A pool's steel wall is closed into a ring by lapping its ends 40 mm and bolting them. I need the piece that spreads the bolts' clamping over the outside of the lap. One per pool, 8,000 a year.

Heights are from the wall's lower edge. There are 32 M6 bolts in one vertical row, in the middle of the lap; the lowest is at 23.5 mm and the pitch is 40.5 mm. They stand 10.7 mm out of the lap. Each also takes a 12 mm washer, 1.6 mm thick, and a cap nut with 7.2 mm of thread, which needs at least 5 mm engaged. Tightening torque is 8 N m. The water's pull puts 1.58 kN across the lowest bolt.

A rail covers the wall up to 15.2 mm, and another from 1308 mm upward. The piece gets rain and splashes of pool water.

One flat bar of galvanised steel backs the whole row. It is cut flat, with its 32 holes in the same operation.

Its thickness comes from the bolts. Of the 10.7 mm that stand out, the washer takes 1.6 mm. A 3 mm bar leaves 6.1 mm for the nut, which is over the 5 mm needed and short of the 7.2 mm at which the nut would bottom.

At 8 N m each bolt pulls about 8 / (0.2 × 0.006) = 6.7 kN. The bar is 25 mm wide, about twice the washer, and 3 mm thick, so it spreads each bolt's pull from the washer's 12 mm to a spot of about 12 + 2 × 3 = 18 mm, over twice the area. The spots are 40.5 mm apart; between them the bar presses little, but holds the lap flat. It also keeps the thin sheet from curling at the bolts.

Holes are 6.6 mm. The bar runs 8 mm past the end bolts, which makes it 1271.5 mm long. Its lower end then lies at 15.5 mm, 0.3 mm clear of the rail. The holes' play round the bolts, (6.6 − 6) / 2 = 0.3 mm, can use that up; the bar then rests on the rail, which does no harm.

The part in FreeCAD (millimetres):

```python
"""Seam bar, drawn lying flat. x runs up the wall, with x = 0 at the bar's middle, 651.25 above the wall's lower edge; z = 0 is the face on the lap."""

import FreeCAD as App
import Part
from FreeCAD import Vector

BOLTS, BOLT_LOW, BOLT_PITCH = 32, 23.5, 40.5
BOLT_HOLE = 6.6
BAR_W = 25
BAR_END = 8
BAR_T = 3
BOLT_ZS = [BOLT_LOW + BOLT_PITCH * i for i in range(BOLTS)]
BAR_L = BOLT_ZS[-1] - BOLT_LOW + 2 * BAR_END
t = BAR_T
hole = BOLT_HOLE

middle = (BOLT_ZS[0] + BOLT_ZS[-1]) / 2
bar = Part.makeBox(BAR_L, BAR_W, t, Vector(-BAR_L / 2, -BAR_W / 2, 0))
holes = [Part.makeCylinder(hole / 2, t + 2, Vector(z - middle, 0, -1)) for z in BOLT_ZS]

result = bar.cut(holes)
Part.show(result)
```
